At the front of a robot's floor track, a drag chain 210 mm wide and 50 high hangs in a long free run and sags; something must catch it and keep it in line. Measured forward from the last module joint, the chain's moving end comes as far as 1,171 mm, and the trough behind ends 1 mm short of that joint. Sleepers 100 mm wide lie with their middles at 272.5, 997.5 and 1,722.5, each with M8 threads 25 mm to either side of its middle, on the chain's centre line. Chain and leads weigh about 17 kg in all. The place is a dry workshop indoors, and 300 are needed yearly.

A sagging chain needs a floor and two sides, which is a channel folded from one sheet. DC01, 2 mm thick, folds cleanly and is powder coated afterwards.

The channel is 220 mm wide outside, so the 210 mm chain has 3 mm at each side. The sides stand 80 high, well above a chain of 50. At 1,380 long it starts 1 mm past the joint and ends about 210 mm beyond the chain's furthest point.

Two 10 mm holes meet the front threads of the first two sleepers, and the clearance on M8 takes up the frame's tolerance. The front end overhangs the second sleeper by about 330 mm. Even with the whole 170 N at its tip, the folded sides keep the stress near 8 MPa, so the third sleeper isn't needed.

CAD program (OpenSCAD, mm):

```openscad
// End trough. x = 0 is the middle of its length, 691 mm forward of the last module joint, and +x points forward; y = 0 is the chain's centre line, and z = 0 the underside, on the sleepers.

$fn = 96;

MODULE_LENGTH = 1995;
SHEET = 2;
SLEEPER_PITCH = 725;
PANEL_LENGTH = MODULE_LENGTH - 2;
TROUGH_WIDTH = 220;
TROUGH_HEIGHT = 80;
END_TROUGH = 1380;
TROUGH_SCREW = 25;

STATIONS = [-SLEEPER_PITCH, 0, SLEEPER_PITCH];

END_TROUGH_X = (END_TROUGH - PANEL_LENGTH) / 2;
TROUGH_HOLE = 10;
END_TROUGH_HOLES = [for (k = [0, 1]) STATIONS[k] + TROUGH_SCREW - END_TROUGH_X];

eps = 1;

// A rectangle standing on y = 0, with its two lower corners rounded.
module round_bottomed(width, height, radius) {
    hull() {
        for (side = [-1, 1])
            translate([side * (width / 2 - radius), radius])
                circle(radius);
        translate([-width / 2, height / 2])
            square([width, height / 2]);
    }
}

// A bent sheet along x, with an inner radius of one thickness.
module folded(width, height, thickness, length) {
    rotate([90, 0, 90])
        linear_extrude(length, center = true)
            difference() {
                round_bottomed(width, height, 2 * thickness);
                translate([0, thickness])
                    round_bottomed(width - 2 * thickness, height, thickness);
            }
}

difference() {
    folded(TROUGH_WIDTH, TROUGH_HEIGHT, SHEET, END_TROUGH);
    for (x = END_TROUGH_HOLES)
        translate([x, 0, -eps])
            cylinder(d = TROUGH_HOLE, h = SHEET + 2 * eps);
}
```
